- Drives the rotor of a small solder paste pump.
- Datum: lower face of the lower bearing; z up, along the axis.
- Bearings: two, 5 x 11 x 5 mm, from z = 0 to 10; inner rings 6.9 mm across.
- Above them: a 3 mm spacer, then a clamping hub with a 5 mm bore, z = 13 to 18. A rubber star starts at 18.
- Lip seals for a 5 mm shaft, z = -20 to -12.
- Rotor head: 5.03 mm bore, z = -27.8 to -21.5, with a 2 mm cross pin at z = -24.5.
- Torque: 0.3 N m, 0.45 at peak, both ways, at 120 rpm.
- Thrust: up to 50 N upward.
- Below the seals it stands in paste with flux at 6 bar.
- 20 a year.

Bearings, seals and rotor all ask for 5 mm, so the shaft is one diameter with a single collar. The collar is 6.8 mm across and 2 mm long, just under the lower bearing. It passes the upward thrust to the inner ring without touching the outer one.

The cross pin's hole is the weakest section: 450 N mm / 16.2 mm³ gives 28 MPa at peak torque. Flux rules out plain steel, so I use 316, passivated, and polish it for the seal lips.

The shaft is 45.2 mm long. Its top stops 0.3 mm below the rubber star. The end that enters the seals has a 1 mm taper, so it does not cut the lips. But the lips then slide over the cross pin's hole, whose edges could cut them if left sharp. So both mouths of the hole have a 0.2 mm radius, polished with the rest.

It is turned from a sawn blank: the seal end first, then the bearing end, held in a collet on the finished journal to keep both true.

The part in CadQuery (millimetres):

```python
"""Pump shaft. Here z = 0 lies 18 mm below the lower face of the lower bearing."""

import cadquery as cq

SEAL_HOUSING = 14
PUMP_BEARING = (5, 6.9, 11, 5)  # 685
PUMP_SHAFT = PUMP_BEARING[0]
SEAL_SPIGOT = 4
BEARINGS_Z = SEAL_HOUSING + SEAL_SPIGOT
PUMP_SPACER = (5.05, 6.8, 3)
JAW_Z = BEARINGS_Z + 2 * PUMP_BEARING[3] + PUMP_SPACER[2]
JAW_BODY = 5
SHAFT_END, CROSS_PIN, CROSS_PIN_Z = -9.5, (2, 8), -6.5
SHAFT_TOP = JAW_Z + JAW_BODY - 0.3
SHAFT_OUTSIDE = [(2.2, SHAFT_END), (PUMP_SHAFT / 2, SHAFT_END + 1), (PUMP_SHAFT / 2, BEARINGS_Z - 2), (3.4, BEARINGS_Z - 2), (3.4, BEARINGS_Z), (PUMP_SHAFT / 2, BEARINGS_Z),
                 (PUMP_SHAFT / 2, SHAFT_TOP - 0.3), (2.2, SHAFT_TOP)]
SHAFT_PIN = (
    cq.Workplane("XZ", origin=(0, CROSS_PIN[1] / 2, CROSS_PIN_Z))
    .circle((CROSS_PIN[0] - 0.02) / 2)
    .extrude(CROSS_PIN[1])  # cut over the pin's whole length, for clean mouths
)
PIN_MOUTH = 0.2  # radius on both mouths of that hole, which the seal lips slide over

shaft = (
    cq.Workplane("XZ")
    .polyline([(0, SHAFT_END), *SHAFT_OUTSIDE, (0, SHAFT_TOP)])
    .close()
    .revolve(360, (0, 0), (0, 1))
    .cut(SHAFT_PIN)
    .edges("%BSPLINE")
    .fillet(PIN_MOUTH)
)

result = shaft
```
